- Gives a 0.9 kg indoor robot car its grip, and must go onto a one-piece rim by hand.
- Datum: the rim's middle plane and axis.
- Axle height: 33 mm above the floor.
- Rim: 24.5 mm wide. On each side a seat of 24.9 mm radius runs from 8.35 to 11.05 mm. Outside it is a flange of 26.3 mm radius, inside it a shoulder of 25.8 mm.
- Room: a bracket stands 15.35 mm inboard of the middle plane, and the bumper 43.7 mm ahead of the axle.
- Load 4.4 N; torque up to 0.078 N m; 200 rpm.
- Smooth, dry floors, with many turns on the spot.
- 60,000 a year.

Grip and a stretch over the flange both call for soft rubber, so I use natural rubber, compression moulded. At 4.4 N it needs no air pressure: a hollow casing 2.4 mm thick at the crown carries the load.

The beads have a free radius of 24.35 mm. They stretch 8 % to pass the flange, then sit 2 % tight in their seats, each 2.65 mm wide in a 2.7 mm groove. Whether they creep at stall has to be tested.

The tyre is 26 mm wide, slightly more than the rim, and stays over 2 mm clear of the bracket. The tread is crowned to a 70 mm radius, so the middle carries most of the load and scrubs less in turns. Six ring grooves 0.8 mm deep and slanted cross notches divide it into blocks. The hollow narrows toward the beads, and the casing is blown off its core ring with 26 % of stretch at the bead.

CAD program (CadQuery, mm):

```python
"""Tyre."""

import math

import cadquery as cq

TYRE_R, TYRE_W, TYRE_WALL, BEAD_STRETCH = 33, 26, 2.4, 0.55
BEAD_KNEE_R, BEAD_BLEND = 27.1, 1  # a bead runs into its side wall at the wall's full thickness
RIM_R, RIM_W, SEAT_R, FLANGE_T, BEAD_W = 26.3, 24.5, 24.9, 1.2, 2.7
TREAD_PITCHES, GROOVE_W, GROOVE_DEPTH, NOTCH_W, NOTCH_SLANT = 25, 0.9, 0.8, 1.9, 15
RING_GROOVES = (1.4, 4.4, 7.4)
TREAD_CROWN, TREAD_W, SHOULDER_R, TREAD_END_R = 70, 23.4, 3.2, 30


def both_sides(*points):
    return [(x, side * y) for x, y in points for side in (1, -1)]


def crowned(inner, corner, top, radius):
    """A section under a crown arc, symmetric about the middle plane, its outer corners rounded."""
    (first, *others) = [(r, -z) for r, z in (*inner, corner)]
    section = cq.Sketch().segment(first, others[0])
    for point in others[1:]:
        section = section.segment(point)
    section = section.arc((top, 0), corner)
    for point in inner[::-1]:
        section = section.segment(point)
    return section.close().assemble().vertices("not <X").fillet(radius).reset()


def tyre_section(depth):
    """The tyre's crown, shoulders and side walls, depth under the tread; x is the radius, y runs from the middle plane."""
    shoulder = TYRE_R - TREAD_CROWN + math.sqrt((TREAD_CROWN - depth) ** 2 - (TYRE_W / 2) ** 2)
    return crowned([(SEAT_R - BEAD_STRETCH, TYRE_W / 2)], (shoulder, TYRE_W / 2), TYRE_R - depth, SHOULDER_R)


outside, carcass, notch_floor = (tyre_section(depth) for depth in (0, GROOVE_DEPTH, GROOVE_DEPTH - 0.15))
bead, flange = RIM_W / 2 - FLANGE_T, RIM_R + 0.05
between_beads = bead - BEAD_W + 0.05
# the hollow narrows from the crown to the beads
knee = BEAD_KNEE_R - (TYRE_R - TREAD_CROWN)  # from the crown's centre
rise = (math.sqrt(2 * (TREAD_CROWN - TYRE_WALL) ** 2 - (knee - between_beads) ** 2) - knee - between_beads) / 2
air = crowned(
    [(RIM_R / 2, between_beads), (BEAD_KNEE_R, between_beads)],
    (BEAD_KNEE_R + rise, between_beads + rise),
    TYRE_R - TYRE_WALL,
    BEAD_BLEND,
)
# the tread stands on the carcass, and its shoulder blocks end in a step above the plain side wall
tread = (
    outside.rect(3 * TYRE_R, TREAD_W, mode="i")
    .reset()
    .push(both_sides(*[(TYRE_R, z) for z in RING_GROOVES]))
    .rect(6, GROOVE_W, mode="s")
    .reset()
)
# one pitch of the tread: a slanted notch across each of the six rows of blocks
notches = []
for row, (low, high) in enumerate(zip(RING_GROOVES, (*RING_GROOVES[1:], TYRE_W / 2 + 1))):
    for way in (1, -1):
        middle = way * (low + high) / 2
        length = TYRE_R - TREAD_END_R + 1
        section = (
            cq.Sketch()
            .push([(TREAD_END_R + length / 2, middle)])
            .rect(length, high - low)
            .reset()
            .face(notch_floor, mode="s")
        )
        notch = cq.Workplane("XZ").workplane(offset=-NOTCH_W / 2).placeSketch(section).extrude(NOTCH_W)
        slanted = notch.rotate((0, 0, middle), (1, 0, middle), way * NOTCH_SLANT)
        notches.append(slanted.rotate((0, 0, 0), (0, 0, 1), (row / 3 + way / 4) * 360 / TREAD_PITCHES))

profile = carcass.face(tread).clean().face(air, mode="s")
# the side walls' fall to the rim's flanges
for way in (1, -1):
    edge = [(0, bead), (SEAT_R, bead), (flange, bead + 0.1), (flange, RIM_W / 2 - 0.1), (flange + 1.5, TYRE_W / 2), (0, TYRE_W)]
    points = [(r, way * z) for r, z in edge[::way]]
    profile = profile.polygon([*points, points[0]], mode="s")
tyre = cq.Workplane("XZ").placeSketch(profile).revolve(360, (0, 0, 0), (0, 1, 0))
cuts = [
    notch.rotate((0, 0, 0), (0, 0, 1), pitch * 360 / TREAD_PITCHES).val()
    for pitch in range(TREAD_PITCHES)
    for notch in notches
]

result = cq.Workplane(obj=tyre.val().cut(*cuts).clean())
```
